Roof hatch of a toy fire truck's cab, with its light bar. Datum: x from the middle, y forward and z up from the hinge's axis, in mm.

- It is screwed to the hinge's tongue: 49 wide, y up to 23, z 6.75 to 8.4. A 2.6 × 8 steel screw comes up at (0, 19). The hinge's round bar, of radius 9.5, ends at y 1.4.
- Closed, it lies on the roof at z 6.5 and covers an opening of x ±20, y 5.5 to 24.5. The roof is flat out to x ±22.9 and forward to y 29.5, and rounds down beyond.
- Two translucent beacon shells, 13.8 × 9.4 outside with 1.2 walls, are glued on at x ±13.2, y 19, with their feet at z 11.2. A gate mark up to 0.5 high stands under the inner end of each.
- The lowered ladder comes to rest on the hatch at z 18, over y 19, with up to 5 N.
- 100,000 a year, for indoor play.

The ladder's resting height shapes this part. A block in the middle of the light bar rises to z 18 to meet it, and the beacons sit on either side.

I mould it in ABS and hollow it from below, which takes about a quarter of the plastic out of the light bar. Round each beacon's hollow the bar stays solid, 2.8 mm thick and 3.5 to 3.9 mm wide. That ring cools last and may sink a little; the beacons hide most of it. The middle block has 1.4 mm sides and a 2.4 mm top where the ladder lands. Inside it stands the boss for the steel screw.

The panel is 54.4 mm wide and reaches from y 1.5, just clear of the hinge's bar, to y 33. Its skin is 1.1 mm thick over the hinge's tongue. Two small feet rest on the flat of the roof, outside the opening. The skirt reaches down to the same height but hangs clear, as the roof rounds away under it.

Each beacon slips over a low raised pad with 0.05 mm left for glue. A pocket 0.6 mm deep takes the gate mark, so the shell sits flat.

The model, in CadQuery:

```python
"""Hatch."""

import cadquery as cq

DRAFT, FINE = 1, 0.5  # degrees, on walls and on ribs and bores
WALL = 1.8
RIB = 1.4
GATE_SINK = 0.6  # a gate lies so far clear of a face that runs or seats, which leaves room for its vestige
GLUE = 0.05
PILOT = 2.1
BOSS_D = 5.4
GATE_POCKET_D = 2.4
CAB_Z = (42, 95.5)
HINGE_Z = 89
EAR_R = 9.5
TONGUE_Z, HATCH_X, HATCH_L, HATCH_SKIRT = (6.75, 8.4), 27.2, 33, CAB_Z[1] - HINGE_Z
LIGHT_Y, LIGHT_X, LIGHT_W, LIGHT_Z, SIREN_X, SIREN_Z = 19, 21.5, 11.6, 11.2, 6.2, 18
HATCH_FOOT = (21.6, 26)
LENS_L = 13.8
LENS_W = 9.4
LENS_R = 4.4
LENS_WALL = 1.2


def around(middle, width):
    return middle - width / 2, middle + width / 2


LENS_X = SIREN_X + 0.1 + LENS_L / 2


def lens_plan(inset):
    return (
        cq.Sketch()
        .rect(LENS_L - 2 * inset, LENS_W - 2 * inset)
        .vertices(">X")
        .fillet(LENS_R - inset)
    )


under, rear = TONGUE_Z[1], 1.5
plan_y = (rear - 9, HATCH_L)


def plan(inset=0):
    return (
        cq.Sketch()
        .rect(2 * (HATCH_X - inset), plan_y[1] - plan_y[0] - 2 * inset)
        .vertices(">Y")
        .fillet(5 - inset)
    )


ys = around(LIGHT_Y, LIGHT_W)
siren = [(ys[0] + 0.2, LIGHT_Z - 1), (ys[0] + 0.6, SIREN_Z), (ys[1] - 0.6, SIREN_Z), (ys[1] - 0.2, LIGHT_Z - 1)]

roof = (
    cq.Workplane("XY", origin=(0, sum(plan_y) / 2, HATCH_SKIRT))
    .placeSketch(plan())
    .extrude(EAR_R - HATCH_SKIRT, taper=DRAFT)
    .faces(">Z").edges().fillet(2.6)
)
light_bar = (
    cq.Workplane("XY", origin=(0, LIGHT_Y, under))
    .placeSketch(cq.Sketch().rect(2 * LIGHT_X, LIGHT_W).vertices().fillet(4.5))
    .extrude(LIGHT_Z - under, taper=DRAFT)
    .faces(">Z").edges().fillet(0.6)
)

# the siren: a side profile with drafted, round-edged sides
siren_sides = (
    cq.Workplane("XY", origin=(0, LIGHT_Y, LIGHT_Z - 2))
    .rect(2 * (SIREN_X + 0.05), 40)
    .extrude(20, taper=DRAFT)
)
siren_hump = (
    cq.Workplane("YZ")
    .polyline(siren).close()
    .extrude(60, both=True)
    .edges("|X and >Z").fillet(4)
    .intersect(siren_sides)
    .edges("not(|X or <Z)").fillet(0.8)
)

lens_seats = (
    cq.Workplane("XY", origin=(LENS_X, LIGHT_Y, under))
    .placeSketch(lens_plan(LENS_WALL + GLUE))
    .extrude(LIGHT_Z + 1.2 - under)
    .mirror("YZ", union=True)
)
lens_hollows = (
    cq.Workplane("XY", origin=(LENS_X, LIGHT_Y, under))
    .placeSketch(lens_plan(2 * LENS_WALL))
    .extrude(LIGHT_Z - 0.2 - under, taper=DRAFT)
    .mirror("YZ", union=True)
)
# under each lens's gate
gate_pockets = (
    cq.Workplane("XY", origin=(SIREN_X + GLUE, LIGHT_Y, LIGHT_Z - GATE_SINK))
    .box(LENS_WALL + 0.1 - GLUE, GATE_POCKET_D, GATE_SINK, centered=(False, True, False))
    .mirror("YZ", union=True)
)

room = (
    cq.Workplane("XY", origin=(0, sum(plan_y) / 2, HATCH_SKIRT))
    .placeSketch(plan(RIB))
    .extrude(under - HATCH_SKIRT, taper=DRAFT)
    .faces(">Z").edges().fillet(1)
)
boss = (
    cq.Workplane("XY", origin=(0, LIGHT_Y, SIREN_Z))
    .workplane(invert=True)
    .circle(BOSS_D / 2)
    .extrude(SIREN_Z - under, taper=FINE)
)
siren_room = (
    cq.Workplane("XY", origin=(0, LIGHT_Y, under))
    .placeSketch(cq.Sketch().rect(2 * (SIREN_X - RIB), LIGHT_W - 3.4).vertices().fillet(1))
    .extrude(SIREN_Z - 2.4 - under, taper=FINE)
    .cut(boss)
)
pilot = (
    cq.Workplane("XY", origin=(0, LIGHT_Y, under))
    .circle(PILOT / 2)
    .extrude(SIREN_Z - WALL - under, taper=FINE)
)
rear_cut = cq.Workplane("XY", origin=(0, rear - 10, 0)).box(80, 10, 12, centered=(True, False, False))

# feet that rest on the roof
feet = (
    cq.Workplane("XY", origin=(0, 0, HATCH_SKIRT))
    .pushPoints([HATCH_FOOT, (-HATCH_FOOT[0], HATCH_FOOT[1])])
    .circle(2.4 / 2)
    .extrude(under + 0.5 - HATCH_SKIRT)
)

hatch = (
    roof
    .union(light_bar)
    .union(siren_hump)
    .union(lens_seats)
    .cut(lens_hollows)
    .cut(gate_pockets)
    .cut(room)
    .cut(siren_room)
    .cut(pilot)
    .cut(rear_cut)
    .union(feet)
)

result = hatch
```
